- Purpose: hold the bearings of a grinding spindle under a machine's head plate.
- Datum: the plate's underside, with depths downward. The plate is 8 mm thick, with a 110 H7 hole and six M6 threads on a 130 mm circle.
- From above, a gearbox spigot 109.97 mm across fills that hole down to 4.5 mm above the datum. The spindle's top end has 0.14 mm of play in the gearbox's hollow shaft.
- Two 30 × 62 × 16 bearings: the upper one from 5 to 21 mm deep, the lower from 30 to 46. Their inner rings are clamped against a 9 mm spacer.
- Below them comes a 40 × 62 × 7 lip seal.
- A disc 148 mm across turns with its top 59 mm deep.
- Loads at the floor, 110 mm deep: 415 N upward, and 900 N sideways if the tool catches on a ledge.
- Grinding slurry from below.
- Yearly need: 60.

Both bearings must share one axis with the gearbox above, so I turn the sleeve in C45, with its seats and spigot on a common axis. The 110 g6 spigot rises 4 mm into the plate's hole and stays 0.5 mm below the gearbox's. One of 109.9 mm would be too loose: in the largest H7 hole, 110.035 mm, it could sit 0.068 mm off centre and the gearbox 0.033 mm the other way. That makes 0.10 mm, and the spindle's end has only 0.07 mm to each side. At g6 the spigot is at least 109.966 mm, which brings the sum down to 0.067 mm.

The body is 80 mm across, a wall of 9 mm round the bearings. The sideways 900 N gives 91 N m just under the flange, or 3 MPa on 32,000 mm³. The wall is there to keep the seats round and stiff.

Between the seats I leave a land of 8.8 mm against the 9 mm spacer. The outer rings thus have 0.2 mm of float, and clamping the inner rings can't preload the bearings.

The lower seat runs on to the end, so the seal goes into the same bore. The sleeve ends 56 mm deep, 3 mm above the turning disc. A 148 × 9 mm flange takes the six screws. Zinc plating protects it from slurry. The seats and the spigot are masked, as 8 µm of zinc would take 16 µm off a bore whose M7 tolerance spans 30 µm.

The part in CadQuery (millimetres):

```python
"""Spindle sleeve. z = 0 is its lower end, 56 mm below the plate's underside, and z points up.
The constants that end in _Z are heights above the floor."""

from math import cos, radians, sin
import cadquery as cq


def polar(r, angle, about=(0, 0)):
    return (about[0] + r * cos(radians(angle)), about[1] + r * sin(radians(angle)))


def ring_of(count, pcd, start=0, about=(0, 0)):
    return [polar(pcd / 2, start + 360 * k / count, about) for k in range(count)]


CLEAR = {3: 3.4, 4: 4.5, 5: 5.5, 6: 6.6, 8: 9, 10: 11}  # clearance holes
LEAD = 0.5  # lead-in chamfer
SLIP = 0.03  # off a shaft that slides into an H7 bore
TIGHT, END_FLOAT = 0.02, 0.2  # of a bearing's seat; between the outer rings of a pair and their shoulders
COVER_Z = 120
COVER_T = 2
HEAD_PLATE_T = 8
HEAD_PLATE_Z = COVER_Z - COVER_T - HEAD_PLATE_T
SPIGOT_D = 110
SPINDLE_BEARING = (30, 62, 16)
SLEEVE_D, SLEEVE_FLANGE_D, SLEEVE_FLANGE_T, SLEEVE_SPIGOT_H, SLEEVE_SCREWS = 80, 148, 9, 4, ring_of(6, 130, 0)
SEGMENT_H = 8
SHOE_T = 6
TOOL_T = 12
COUPLER_T = 12
DRIVE_HUB_L = 26
BEARING_GAP = 9
TOOL_Z = SEGMENT_H + SHOE_T
COUPLER_Z = TOOL_Z + TOOL_T
DRIVE_HUB_Z = COUPLER_Z + COUPLER_T
LOWER_BEARING_Z = DRIVE_HUB_Z + DRIVE_HUB_L
UPPER_BEARING_Z = LOWER_BEARING_Z + SPINDLE_BEARING[2] + BEARING_GAP
SLEEVE_Z = LOWER_BEARING_Z - 10
SLEEVE_L = HEAD_PLATE_Z + SLEEVE_SPIGOT_H - SLEEVE_Z


def rod(d, z0, z1, at=((0, 0),)):
    return cq.Workplane("XY", origin=(0, 0, z0)).pushPoints(at).circle(d / 2).extrude(z1 - z0)


def rims(part, *circles):
    """The round edges about the z axis with the given diameters and heights."""
    return part.edges("%CIRCLE").filter(
        lambda e: any(abs(2 * e.radius() - d) < 0.01 and (e.Center() - cq.Vector(0, 0, z)).Length < 0.01
                      for d, z in circles))


seat, width = SPINDLE_BEARING[1] - TIGHT, SPINDLE_BEARING[2]
under = SLEEVE_L - SLEEVE_SPIGOT_H
sleeve = (
    rod(SLEEVE_D, 0, under)
    .union(rod(SLEEVE_FLANGE_D, under - SLEEVE_FLANGE_T, under))
    .union(rod(SPIGOT_D - SLIP, under, SLEEVE_L))  # g6
    .cut(rod(SPINDLE_BEARING[1] - 7, 0, SLEEVE_L))
    .cut(rod(seat, 0, LOWER_BEARING_Z + width - SLEEVE_Z))  # M7 for the 6206 bearings and the seal
    .cut(rod(seat, UPPER_BEARING_Z - END_FLOAT - SLEEVE_Z, SLEEVE_L))
)
sleeve = rims(sleeve, (SLEEVE_D, 0), (seat, 0), (seat, SLEEVE_L), (SPIGOT_D - SLIP, SLEEVE_L),
              (SLEEVE_FLANGE_D, under), (SLEEVE_FLANGE_D, under - SLEEVE_FLANGE_T)).chamfer(LEAD)

result = sleeve.cut(rod(CLEAR[6], under - SLEEVE_FLANGE_T, under, SLEEVE_SCREWS))
```
